Two M3 screws hold a plastic cover and a rubber gasket on the aluminium plate of a valve drive. Screwed down directly, the plastic would creep and the screws would go slack. Design what prevents that; 2,000 a year, two for each drive.

From the plate's face outward come the gasket, 1 mm thick and to be set at 0.8 mm, and the cover's flange, 4 mm thick. Both have a 5.5 mm hole, which draft opens to 5.6 mm at the cover's outer face. The screw's head is 5.5 mm across and pulls with about 1.5 kN. The gasket pushes the cover outward with up to 190 N in all, and the cover must still be held against this. Its body rises 3.45 mm from the hole's axis. The place is damp.

The screw's force has to go past the plastic, straight into the plate. A sleeve does this: 4.8 mm long, it sets flange and gasket at exactly 4 + 0.8 mm, whatever the torque. It is 5.2 mm outside and 3.4 mm inside, so 1.5 kN on 12 mm² make 123 MPa. Stainless 303 bears that, doesn't rust and turns well from bar.

The cover itself is held by a thin flange on the sleeve. At 6.7 mm across it just clears the cover's body. On the ring that is left outside the 5.6 mm hole, 95 N make about 9 MPa, a low lasting pressure for plastic. The flange is 0.6 mm thick, since it bends only over half a millimetre. A small chamfer at the other end helps it through the gasket.

The part in build123d (millimetres):

```python
"""Cover spacer. Takes the screw's force past the cover and its gasket to the motor plate.
z = 0 is the cover's outer face, under the spacer's flange; z runs inward, to the plate's face at 4.8."""

from math import hypot
from build123d import *

BLOCK_Z = (32, 102.5)
PLATE_T = 8.6
GASKET_SET = 0.8
SPACER_D, SPACER_FLANGE = 5.2, (6.7, 0.6)
COVER_FLANGE = 4


def corners(profile):
    """A lathe profile of (r, z), (r, z, chamfer) or (r, z, 0, radius of the arc that ends there), as (r, z, radius)."""
    points = []
    for before, (r, z, *more), after in zip(profile[-1:] + profile, profile, profile[1:] + profile[:1]):
        if more and more[0]:
            for other in (before, after):
                share = more[0] / hypot(other[0] - r, other[1] - z)
                points.append((r + (other[0] - r) * share, z + (other[1] - z) * share, 0))
        else:
            points.append((r, z, more[1] if len(more) > 1 else 0))
    return points


MOTOR_Z = BLOCK_Z[0] - GASKET_SET - PLATE_T
SCREW_WAY = 3.4
SPACER_Z = MOTOR_Z - GASKET_SET - COVER_FLANGE
COVER_SPACER = [(SCREW_WAY / 2, -SPACER_FLANGE[1]), (SPACER_FLANGE[0] / 2, -SPACER_FLANGE[1]), (SPACER_FLANGE[0] / 2, 0), (SPACER_D / 2, 0), (SPACER_D / 2, MOTOR_Z - SPACER_Z, 0.2), (SCREW_WAY / 2, MOTOR_Z - SPACER_Z)]
profile = COVER_SPACER

points = corners(profile)
with BuildPart() as body:
    with BuildSketch(Plane.XZ):
        with BuildLine():
            for a, b in zip(points[-1:] + points, points):
                RadiusArc(a[:2], b[:2], b[2]) if b[2] else Line(a[:2], b[:2])
        make_face()
    revolve(axis=Axis.Z)

result = body.part
```
